This is the landing leg for the front right and rear left corners of a spraying quadcopter; 2,000 a year.

Work in the leg's own plane, which leans 16° inward. Origin: the end of the skid, a 28 x 2 mm tube that it continues, over an internal splice of 23.8 mm. x points outward along the skid, y up.

- The upper part leans back 27.7° and ends at (-74.5, 453), in a socket bored 28.1 mm.
- The socket's M4 cross bolt is 18 mm from that end. Its outward end leans 31.7° out of the leg's plane, toward a viewer who sees x to the right.
- A brace meets it at (4.3, 302.7), with an M4 cross bolt 7.6° out of the plane, to the same side.
- A 50 mm foam foot is moulded round the corner.

A hard landing pushes up with 520 N at the foot, about 190 mm to the side of the socket. Mud, pesticide and washing.

One tube, bent through 117.7°, makes both foot and leg without a joint at the place that hits the ground. I use 28 x 2 mm 6061-T6 to match the skid. Its 24 mm bore takes the splice.

The bend has a centreline radius of 60 mm, a little over twice the diameter. That stretches the outside by 14/60, or 23%, and T6 would crack, as it breaks at 10 to 12%. So the tube is bent over a mandrel in T4, fresh from solution treatment, and aged to T6 before it is drilled. Before the bend 64 mm stays straight for the skid joint, and after it 412 mm runs up to the socket.

The upper bolt hole is the weak spot. 520 N acting about 177 mm to its side gives 92 N m. With the hole in the outer fibres that is about 120 MPa, against a yield of 240, before skid and brace help.

Both cross holes are 4.5 mm, drilled at their own angles to the bend. Those angles are what give the leg its hand. It is anodised after drilling.

The model, in CadQuery:

```python
"""Leg A, in its own plane. x counts from the middle of the skid, so the brief's origin, the skid's end, lies at x = 261."""

import math
import cadquery as cq

CLEAR = {2.5: 2.9, 3: 3.4, 4: 4.5, 5: 5.5, 6: 6.6, 10: 10.5}  # ISO 273 medium; M10 is close
ARM_Z = 510
BEAM_H = 66
PLATE_T = 3
FRAME_LOW = ARM_Z - BEAM_H / 2
BELLY_Z = FRAME_LOW - PLATE_T
LEG_D, LEG_WALL, LEG_BEND_R = 28, 2, 60
LEG_SPLAY, LEG_RAKE = 16, 27.7
FOOT_D = 50
SKID_Z = FOOT_D / 2
BEND_Y = (820 - FOOT_D) / 2 - LEG_BEND_R
SKID_HALF = 261
BRACE_Z = 316
SOCKET_FLOOR = 16
SOCKET_BOLT = 34


def sin(degrees):
    return math.sin(math.radians(degrees))


def cos(degrees):
    return math.cos(math.radians(degrees))


LEG_KNEE = cq.Vector(BEND_Y + LEG_BEND_R * cos(LEG_RAKE), LEG_BEND_R * (1 + sin(LEG_RAKE)), 0)
LEG_UP = cq.Vector(-sin(LEG_RAKE), cos(LEG_RAKE), 0)

# The machine's directions, seen in the plane of the leg
UP = cq.Vector(0, cos(LEG_SPLAY), sin(LEG_SPLAY))
INWARD = cq.Vector(0, sin(LEG_SPLAY), -cos(LEG_SPLAY))


def leg_run(z):
    """How far up the straight of a leg a height lies."""
    return ((z - SKID_Z) / cos(LEG_SPLAY) - LEG_KNEE.y) / LEG_UP.y


def on_leg(run, toward):
    """A plane square to the leg, some way up its straight, its x turned toward a direction."""
    return cq.Plane(
        origin=LEG_KNEE + LEG_UP * run,
        xDir=toward - LEG_UP * LEG_UP.dot(toward),
        normal=LEG_UP,
    )


LEG_STRAIGHT = leg_run(BELLY_Z) - SOCKET_FLOOR
SOCKET_AT = on_leg(leg_run(BELLY_Z) - SOCKET_BOLT, UP)
BRACE_AT = on_leg(leg_run(BRACE_Z), INWARD)


def bent_tube(d, bore, run, rise):
    """Round the bend of a leg, with a straight before and after it."""
    half = (90 + LEG_RAKE) / 2
    top = LEG_KNEE + LEG_UP * rise
    path = (
        cq.Workplane("XY")
        .moveTo(BEND_Y - run, 0)
        .lineTo(BEND_Y, 0)
        .threePointArc(
            (BEND_Y + LEG_BEND_R * sin(half), LEG_BEND_R * (1 - cos(half))),
            (LEG_KNEE.x, LEG_KNEE.y),
        )
        .lineTo(top.x, top.y)
    )
    return (
        cq.Workplane("YZ", origin=(BEND_Y - run, 0, 0))
        .circle(d / 2)
        .circle(bore / 2)
        .sweep(path)
    )


tube = bent_tube(LEG_D, LEG_D - 2 * LEG_WALL, BEND_Y - SKID_HALF, LEG_STRAIGHT)

# Through the leg, at its socket and at its brace
for at, along in ((SOCKET_AT.origin, SOCKET_AT.xDir), (BRACE_AT.origin, BRACE_AT.yDir)):
    bolt = (
        cq.Workplane(cq.Plane(origin=at, xDir=LEG_UP, normal=along))
        .circle(CLEAR[4] / 2)
        .extrude(LEG_D / 2 + 1, both=True)
    )
    tube = tube.cut(bolt)

result = tube
```
